A delta robot hangs under the roof of a food cell, and this part ties it to the frame. Two beams, 70 mm wide, run overhead with their centre lines 150 mm either side of the robot's axis; the part goes against their undersides.

Three columns, 30 mm across, come up from below on a radius of 92 mm at 60, 180 and 300 degrees, measured from the line square to the beams. Each takes an M12 screw from above. A heated hose of 16 mm and six motor cables drop through the middle, within 40 mm of the axis. A lamp beside it starts 178 mm from the axis. A hose guide stands on top, on two studs at 80 mm and 28.5 degrees and at 105 mm and 21 degrees.

The robot weighs 35 kg and pulls sideways with 30 N, 750 mm below. It has to hang stiffly. Ten a year.

A flat disc does the whole job, so it is laser cut from 8 mm 304 and welded under the beams. No folding, and no machining after the cut.

The beams' inner edges are 230 mm apart. At 340 mm diameter the disc laps 55 mm under each beam, enough for a long weld, and still clears the lamp by 8 mm.

The weakest section runs through the middle, where a 100 mm hole lets hose and cables pass with 10 mm to spare. That leaves 240 mm of width: 240 × 8² / 6 = 2,560 mm³. The weight gives 350 × 230 / 4 = 20,000 N mm and the sideways pull about 11,000 more, so the stress is 12 N/mm². The thickness is there for stiffness, not strength.

The column holes are 13.5 mm, plain clearance for M12. The screw nearest a beam has its 18 mm head 14 mm clear of it.

The part in OpenSCAD (millimetres):

```openscad
// Roof pad.

$fn = 360;

PAD_D = 340;
PAD_T = 8;
PAD_HOLE = 100;
AZIMUTHS = [270, 30, 150];
COLUMN_R = 92;
COLUMN_TURN = 30;
COLUMN_HOLE = 13.5;
eps = 1;

// Round holes along z, through a sheet that lies on z = 0.
module pierce(d) {
    translate([0, 0, -eps])
        cylinder(d = d, h = PAD_T + 2 * eps);
}

difference() {
    cylinder(d = PAD_D, h = PAD_T);

    for (a = AZIMUTHS)
        rotate([0, 0, a + COLUMN_TURN])
            translate([COLUMN_R, 0, 0])
                pierce(COLUMN_HOLE);

    pierce(PAD_HOLE);
}
```
